This part is the front and top of a plasma cleaner's electronics box, hung behind an aluminium block. Positions are (right, up) in mm from the source axis, seen from the front; depths run back from the block.

- Block: M4 at (±24, ±32). Behind the lower two, a floor pan's flange of 75 × 16 mm passes 5 W forward.
- Through the front: 6.9 mm bushes (±16.75, −22), a 5 mm tube (13, 24.9), an M3 probe (0, 30).
- Matching board: M3 posts (±30, ±22).
- Top: 40 mm up. The control board hangs on M3 posts: 31 left at depths 32 and 92.5, 31 right at 32 and 115.
- Cover: closes sides and rear, 80.6 mm wide inside, from depth 2 to 121.8. M3 screws 7 mm below the top, at depths 18 and 107.
- Knock: 30 N at depth 62.
- RF stays inside.
- 300 a year.

Front and top are one piece of 1.21 mm steel, laser-cut and folded six times. Its holes for block and boards then come from one cut. DC01 takes a bend radius equal to its thickness without cracking, and as a conductor it helps to keep the RF inside. It is powder coated, with the earth contacts left bare.

The part is 80 mm wide, so the cover slides over it with 0.3 mm a side. Flanges of 13 mm along the top hold the nuts for the cover's screws. Two more beside the front wall stiffen it and reach 11 mm behind the cover's front edges, which closes the corners.

The knock pulls the block's upper pair of screws, 64 mm above the lower, with 30 N × 62 / 64 = 29 N.

Heat crosses the steel's thickness and the powder coat on its two faces. Over 1200 mm² the 5 W cost 5 × 0.0012 / (55 × 0.0012) = 0.1 K in the steel. Two coats of 0.08 mm, at about 0.25 W/(m K), add 5 × 0.00016 / (0.25 × 0.0012) = 2.7 K; masking both faces of the front wall where the pan's flange lies against it saves that.

CAD program (build123d, mm):

```python
"""Chassis. Top and front wall; its origin is the middle of the front wall's lower outer edge."""

from build123d import *

AXIS_Z = 45  # source axis over the box's floor
BLOCK_Y = 75  # front of the mounting block
BLOCK_T = 16
BOX_Y, BOX_END_Y = BLOCK_Y + BLOCK_T, 214
BOX_W, BOX_H = 83, AXIS_Z + 40
M3_CLEAR = 3.4
M4_CLEAR = 4.5
CLINCH_HOLE = 4.2
PROBE_UP = 30
COIL_R = 16.75
LEAD_DROP = 22
LEADS = [(side * COIL_R, -LEAD_DROP) for side in (-1, 1)]
BUSH_D = 7
SHEET_T, BEND_R = 1.21, 1.21
BEND_OUT = BEND_R + SHEET_T
CHASSIS_W, CHASSIS_L = BOX_W - 3, BOX_END_Y - BOX_Y - 1.5
CHASSIS_FLAT = CHASSIS_W / 2 - BEND_OUT
FRONT_WALL_H = BOX_H - BEND_OUT - 0.5  # the top's four corners keep their bend reliefs
SIDE_FLANGE = 13
REAR_FLANGE = 9
MITRE = SIDE_FLANGE - BEND_OUT
TOP_POSTS = [(-31, 123), (31, 123), (-31, 183.5), (31, 206)]
SIDE_SCREW_IN = 7
SIDE_SCREWS = [(y, z) for y in (109, 198) for z in (BOX_H - SIDE_SCREW_IN, SIDE_SCREW_IN)]
CHASSIS_SCREWS = [(x, z) for x in (-24, 24) for z in (-32, 32)]  # from the axis
BOARD_T = 1.6
MATCH_POSTS = [(x, z) for x in (-30, 30) for z in (-22, 22)]  # from the axis
CONTROL_POST_L = 10
CONTROL_Z = BOX_H - SHEET_T - CONTROL_POST_L  # its solder side; the parts hang below
LAMP_W = 4.6
LAMP_Z = CONTROL_Z - BOARD_T - LAMP_W / 2
LIGHT_NOTCH = 6
LIGHT_X, LIGHT_UP = 13, LAMP_Z - AXIS_Z
FRONT_HOLES = [(CHASSIS_SCREWS, M4_CLEAR), ([*MATCH_POSTS, (0, PROBE_UP)], M3_CLEAR), (LEADS, BUSH_D + 0.5), ([(LIGHT_X, LIGHT_UP)], LIGHT_NOTCH)]


def folded(*points, thick=SHEET_T, inside=BEND_R):
    """The section of a folded sheet along its middle line."""
    with BuildSketch() as section:
        with BuildLine():
            FilletPolyline(*points, radius=inside + thick / 2)
        trace(line_width=thick)
    return section.sketch


def side_flanges(top):
    """The two flanges that carry the cover, along the box's top or its floor, mitred in front, with their holes for clinch nuts."""
    z, root, tip = [BOX_H - high if top else high for high in (SHEET_T / 2, BEND_OUT, SIDE_FLANGE)]
    start, side = BEND_OUT if top else BEND_OUT + SHEET_T, (CHASSIS_W - SHEET_T) / 2
    with BuildPart() as flanges:
        for way in (-1, 1):
            section = folded((way * (CHASSIS_FLAT - 1), z), (way * side, z), (way * side, tip))
            extrude(Plane.XZ.offset(-start) * section, amount=CHASSIS_L - BEND_OUT - start, dir=(0, 1, 0))
        with BuildSketch(Plane.YZ):
            Polygon((start, root), (start + MITRE, tip), (start, tip), align=None)
        extrude(amount=BOX_W, both=True, mode=Mode.SUBTRACT)
        with BuildSketch(Plane.YZ):
            with Locations(*[(y - BOX_Y, z) for y, z in SIDE_SCREWS]):
                Circle(CLINCH_HOLE / 2)
        extrude(amount=BOX_W, both=True, mode=Mode.SUBTRACT)
    return flanges.part


def corner_flanges():
    """The front wall's two flanges, which close the corners behind the cover's edges."""
    mid, side = SHEET_T / 2, (CHASSIS_W - SHEET_T) / 2
    with BuildPart() as flanges:
        extrude(folded((-side, SIDE_FLANGE), (-side, mid), (side, mid), (side, SIDE_FLANGE)), amount=FRONT_WALL_H, dir=(0, 0, 1))
        with BuildSketch(Plane.YZ):  # mitres
            Polygon((0, 0), (BEND_OUT, 0), (BEND_OUT, BEND_OUT), (SIDE_FLANGE, SIDE_FLANGE),
                    (SIDE_FLANGE, FRONT_WALL_H - MITRE), (BEND_OUT, FRONT_WALL_H), (0, FRONT_WALL_H), align=None)
        extrude(amount=BOX_W, both=True, mode=Mode.INTERSECT)
    return flanges.part


mid, rear, top = SHEET_T / 2, CHASSIS_L - SHEET_T / 2, BOX_H - SHEET_T / 2
flanges, corners = side_flanges(top=True), corner_flanges()
with BuildPart() as chassis:
    extrude(Plane.YZ * folded((mid, 0), (mid, top), (rear, top), (rear, BOX_H - REAR_FLANGE)), amount=CHASSIS_FLAT, both=True)
    add(flanges)
    add(corners)
    with BuildSketch(Plane.XZ):
        for places, d in FRONT_HOLES:
            with Locations(*[(x, AXIS_Z + z) for x, z in places]):
                Circle(d / 2)
    extrude(amount=-SHEET_T, mode=Mode.SUBTRACT)
    with Locations(*[(x, y - BOX_Y, BOX_H) for x, y in TOP_POSTS]):
        Hole(M3_CLEAR / 2, SHEET_T)

result = chassis.part
```
